This insulating body of a 230 V, 32 A Type 2 connector holds five sockets and keeps rain off their crimps. Sizes in mm; z runs back from the rim. Looking in, flat up, x is left.

- IEC 62196-2: well 51.8, flat at 18.9, depth 35.5; nose 63; tubes 13.8 and 9.3, from z 8; lock recesses 10×8×4 at z 18, top and sides.
- Line (−16, 0), earth (0, 0), neutral (16, 0), pilots (±8, 11.2); blind tubes (±8, −13.9).
- Socket mouths: earth z 10, line and neutral 13, pilots 20. Bodies 9 and 4.5; collars 28.5 and 18.5 behind the mouths; O-rings 7.5×1.5 and 3×1.5, 1.7 before the collars.
- Retainer screwed on at ±(17.5, 11.5), z 46.5.
- A soft plug, 57 across, fills z 88–96, squeezed 1 a side.
- The handle's slot: z 41–44 at its narrowest, 70 across.
- Parked: 150 N down at z 178. Plugging: 100 N.
- Outdoors, −30 to +55 °C; 20,000 yearly.

The standard fixes the front, so my choices are how the sockets seat, seal and stay put. Glass-filled PBT, V0 grade, takes up little water, so the well keeps its size in rain. It is injection moulded, with three slides for the lock recesses.

Draft is only 0.6°, because the well is deep: it goes from 52.2 mm at the rim to 51.4 mm at the floor.

Sockets enter from behind and their collars stop on a 3 mm floor. Line and neutral have seats raised by 3 mm, so one socket length serves all three power ways and earth still makes first. The bores are about 10.0 and 5.3 mm at the O-rings, which squeezes the 1.5 mm cord by 18 and 25 %.

Behind the floor a chamber surrounds the crimps. It ends in a 55 mm seat for the plug, with a ledge that stops it. Two posts take the retainer's screws.

A 3 mm flange, 68.4 mm across, sits in the handle's slot and takes the pull and push of plugging.

The model, in CadQuery:

```python
"""Contact carrier."""

from math import radians, sqrt, tan
import cadquery as cq

WALL = 3
DRAFT = 1.5
FINE_DRAFT = 0.6
BOSS_D = 6.2
PILOT_D = 2.5
PLAY = 0.3
BARREL_D = 5.6
BARREL_BORE = 3.6
WELL_D, WELL_FLAT, WELL_DEPTH, TUBE_Z = 51.8, 18.9, 35.5, 8
SHROUD, CHAMBER_WALL = 5.3, 4.2  # the nose, 63 across, fills the inlet's groove of 64.5
LAG = 3  # line and neutral are seated deeper, so that earth makes first and breaks last
POWER_WAYS = {"L_OUT": (-16, 0, LAG), "PE_OUT": (0, 0, 0), "N_OUT": (16, 0, LAG)}
PILOT_WAYS, SPARE_WAYS = {"CP": (8, 11.2, 0), "PP": (-8, 11.2, 0)}, [(-8, -13.9), (8, -13.9)]
POWER_SOCKET = dict(tube=13.8, pin=6, front=10, mouth=5.8, bore=6.2, relief=22, depth=24, body=9, ring=7.5, collar=12, barrel=BARREL_D, core=BARREL_BORE, slit=0.8)
PILOT_SOCKET = dict(tube=9.3, pin=3, front=20, mouth=2.8, bore=3.1, relief=10.5, depth=14, body=4.5, ring=3, collar=7, barrel=3, core=1.2, slit=0.5)
CHAMBER_Z = WELL_DEPTH + WALL
FLANGE_Z = 41
RETAINER_Z = 46.5
CORE_SEAL_Z, CORE_SEAL_T, LEDGE = 88, 8, 1.6
CARRIER_L = CORE_SEAL_Z + CORE_SEAL_T
RETAINER_SCREWS = [(17.5, 11.5), (-17.5, -11.5)]
RECESS_Z, RECESS = 18, (10, 8, 4)
RECESSES = [(0, WELL_FLAT), (90, WELL_D / 2), (-90, WELL_D / 2)]


def lean(height, draft=DRAFT):
    return abs(height) * tan(radians(draft))


def nose(inset, z):
    """The type 2 well's circle and flat."""
    r, flat = WELL_D / 2 - inset, WELL_FLAT - inset
    x = sqrt(r**2 - flat**2)
    return (
        cq.Workplane("XY", origin=(0, 0, z))
        .moveTo(x, flat)
        .threePointArc((0, -r), (-x, flat))
        .close()
        .val()
    )


def slab(shape, inset, z0, z1, draft=DRAFT):
    """A shape from z0 to z1, narrowing by its draft."""
    ends = [shape(inset, z0), shape(inset + lean(z1 - z0, draft), z1)]
    return cq.Workplane(obj=cq.Solid.makeLoft(ends, True))


def boss(points, d, bore, tip, root, draft=FINE_DRAFT):
    """A cored post at each point, whose wall thickens from its tip to its root."""
    more = lean(root - tip, draft)
    post = (
        cq.Workplane("XZ")
        .polyline([(bore / 2, tip), (d / 2, tip), (d / 2 + more, root), (bore and bore / 2 - more, root)])
        .close()
        .revolve(360, (0, 0, 0), (0, 1, 0))
        .val()
    )
    return cq.Workplane("XY").pushPoints(points).eachpoint(lambda at: post.moved(at))


waist = -SHROUD - lean(FLANGE_Z, FINE_DRAFT)
carrier = (
    slab(nose, waist, FLANGE_Z, 0, FINE_DRAFT)
    .faces("<Z")
    .edges()
    .chamfer(1.2)
    .union(slab(nose, -SHROUD - WALL, FLANGE_Z, FLANGE_Z + WALL, FINE_DRAFT))
    .union(slab(nose, -CHAMBER_WALL, FLANGE_Z + WALL, CARRIER_L, FINE_DRAFT))
    .cut(slab(nose, -lean(WELL_DEPTH / 2, FINE_DRAFT), 0, WELL_DEPTH, FINE_DRAFT))
    .cut(slab(nose, 0, CHAMBER_Z, CORE_SEAL_Z, -FINE_DRAFT))
    .cut(slab(nose, -LEDGE, CORE_SEAL_Z, CARRIER_L, -FINE_DRAFT))
)

for ways, size in ((POWER_WAYS, POWER_SOCKET), (PILOT_WAYS, PILOT_SOCKET)):
    bore = size["body"] + 0.4
    seats = list(ways.values())
    tubes = [at[:2] for at in seats]
    carrier = (
        carrier.union(boss(tubes, size["tube"] - 0.3, size["pin"] + 0.9, TUBE_Z, WELL_DEPTH))
        # the collar's seat, the bore, and a lead-in for the O-ring
        .union(boss(seats, size["collar"] + 2, 0, CHAMBER_Z, CHAMBER_Z - LAG))
        .cut(boss(seats, bore, 0, size["front"] - PLAY, CHAMBER_Z))
        .cut(boss(seats, bore, 0, CHAMBER_Z - 2, CHAMBER_Z, 19))
    )

# L2 and L3 stay blind
carrier = carrier.union(boss(SPARE_WAYS, POWER_SOCKET["tube"] - 0.3, POWER_SOCKET["pin"] + 1, TUBE_Z, WELL_DEPTH))
carrier = carrier.union(boss(RETAINER_SCREWS, BOSS_D, PILOT_D, RETAINER_Z, CHAMBER_Z))

for angle, r in RECESSES:  # for the car's locking pin
    carrier = carrier.cut(
        cq.Workplane("XY")
        .box(RECESS[0], 2 * RECESS[2], RECESS[1])
        .translate((0, r + SHROUD, RECESS_Z))
        .rotate((0, 0, 0), (0, 0, 1), angle)
    )

result = carrier
```
